- Holds the outer ring of a crossed roller bearing in its housing, in the shoulder drives of a robot arm. 600 a year.
- Datum: the ring's front face and the drive's axis.
- Ring: 125 mm outside, front face 115 to 125 mm across. Its width may be up to 0.05 mm under nominal.
- Housing: bore 125 mm, outside 143 mm, front face 0.9 mm ahead of the datum.
- Twelve M5 screws on a 134 mm circle, every 30 degrees from 0, pass through housing and into the link. Four M3 threads in the housing, on the same circle at 15, 105, 195 and 285 degrees, hold the drive together before that.
- Inside, a part 106 mm across turns. Ahead, a turning roof lies 12.3 mm from the datum; the M5 heads, 5 mm high, must stay under it.
- Tilting moment 320 N m, at the peak torque of the other shoulder drive. The ring must never be loose, and no shims.

To grip a ring of varying width without shims, the plate must touch the ring before it touches the housing. A spigot 1 mm high enters the bore, where the ring lies 0.9 mm down. That leaves 0.1 mm under the rim, and still 0.05 mm with the narrowest ring, so the screws always press on the bearing.

The spigot is 124.92 mm across, to centre in the 125 mm bore. The plate's bore of 119 mm leaves a contact band about 2.5 mm wide on the ring and clears the turning part by 6.5 mm.

At 320 N m the worst screw gains 4 × 320 / (12 × 0.134) = 800 N. Well before full preload the rim tips, and its outer edge, 142.4 mm across, meets the housing. From then on the ring, pressed at 124.5 mm across, takes (142.4 − 134) / (142.4 − 124.5) = 47% of the preload. Of an M5's 7 kN that is 3.3 kN, four times the 800 N, so the ring stays tight. The rim is bent between ring and housing, so I take 7075-T6, 5.5 mm thick there. With 5 mm heads the stack ends at 11.5 mm, 0.8 mm under the roof.

It is round with two hole patterns: turned from both ends, then drilled.

The model, in CadQuery:

```python
"""Pressure plate 32. Clamps the outer ring of the crossed roller bearing.

z runs forward along the drive's axis; the datum, the ring's front face, lies at z = 24.
"""

import cadquery as cq

SLIP = 0.08
EDGE = 0.3
CLEARANCE = {2: 2.4, 2.5: 2.9, 3: 3.4, 4: 4.5, 5: 5.5, 6: 6.4, 8: 8.4}
ROLLER_SHOULDER, PLATE_SPIGOT = 3, 1

roller_od, roller_w, roller_z, plate_t = 125, 13, 11, 6.5
housing_d = 143
link_pcd, link_m, link_n = 134, 5, 12

roller_top = roller_z + roller_w
bore, spigot, rim, under = roller_od / 2 - ROLLER_SHOULDER, (roller_od - SLIP) / 2, housing_d / 2, roller_top + PLATE_SPIGOT

plate = (
    cq.Workplane("XY", origin=(0, 0, under))
    .circle(rim)
    .extrude(plate_t - PLATE_SPIGOT)
    .edges("%CIRCLE")
    .chamfer(EDGE)
)

# Spigot
plate = (
    plate.faces("<Z")
    .workplane()
    .circle(spigot)
    .extrude(PLATE_SPIGOT)
    .faces("<Z")
    .edges()
    .chamfer(0.2)
)

# Bore
plate = (
    plate.faces(">Z")
    .workplane()
    .hole(2 * bore)
    .edges("%CIRCLE")
    .edges(cq.selectors.RadiusNthSelector(0))
    .chamfer(EDGE)
)

# Link screws and plate screws
top = cq.Workplane("XY", origin=(0, 0, roller_top + plate_t))
for count, start, m in ((link_n, 0, link_m), (4, 180 / link_n, 3)):
    plate = plate.cut(
        top.polarArray(link_pcd / 2, start, 360, count)
        .circle(CLEARANCE[m] / 2)
        .extrude(-plate_t)
    )

result = plate
```
